- Job: closes each end of a soft, rolled actuator and passes its push to a drive link.
- Datum: the actuator's axis.
- Actuator: a soft ring, 4.3 mm outside and 2.4 inside, bonded with conductive adhesive over its whole end face. The conductive adhesive runs on to the cap's rim. Behind it, insulating adhesive flares out from the ring's skin to the same rim.
- Drive link: a tab 0.18 x 1.0 mm passes through on the axis, always upright. A glued disc 3.4 mm across backs the cap on the outside. Inside, a glued pilot centres the cap in the ring's bore. Disc and pilot each have a slot for the tab.
- Supply wire: it needs a foothold for a bead of silver epoxy about 1.1 mm across, which must also touch the conductive adhesive's edge. On the left end it must point 25 degrees below the front, on the right end 50. The left end's wire carries up to 1,300 V and its bead is bare, so the product runs only in an interlocked enclosure.
- Frame members lie 3.6 mm above and below the axis.
- Force 0.2 N, 280 Hz; low mass.
- Forty a year.

The two ends differ only in where the wire leaves, so I look for one shape that can be turned. The hole for the link's tab is round, 1.10 mm across, the diagonal of a 0.22 x 1.08 mm slot. The tab then stays upright whichever way the cap is set, and the slots in the backing disc and the pilot do the keying.

The disc is 5.1 mm across, 0.4 mm beyond the roll all round, which gives the flare of adhesive a rim to end on. A tab 0.6 mm wide reaches to 3.05 mm from the axis, inside the 3.6 mm to the frame, and carries the silver bead.

The force is small: 0.2 N over 10 mm² of ring is 0.02 MPa. So 0.09 mm phenolic laminate is enough, laser-cut. It doesn't conduct, and the bead must lap round the tab onto the conductive adhesive.

The part in CadQuery (millimetres):

```python
"""Cap, laid flat: the actuator's axis is Z, and the wire's tab points along +X."""

from math import hypot
import cadquery as cq

FRAME_T = 0.16
PLATE_T = 0.09  # the cap's sheet
SLOT_W = FRAME_T + 0.04  # with room for glue and a sheet 8% over size
TAB_PLAY = 0.08  # along a slot
CAP_D = 5.1
CAP_TAB_W, CAP_TAB_R = 0.6, 3.05
CONNECTOR_T, CONNECTOR_TAB = 0.18, 1.0
KEY_SLOT = (CONNECTOR_T + SLOT_W - FRAME_T, CONNECTOR_TAB + TAB_PLAY)  # for the connector's tab


tab = cq.Workplane("XY").box(CAP_TAB_R, CAP_TAB_W, PLATE_T, centered=(False, True, False))

cap = (
    cq.Workplane("XY")
    .circle(CAP_D / 2)
    .extrude(PLATE_T)
    .union(tab)
    .faces(">Z")
    .workplane(origin=(0, 0, PLATE_T))
    .hole(hypot(*KEY_SLOT))
)

result = cap
```
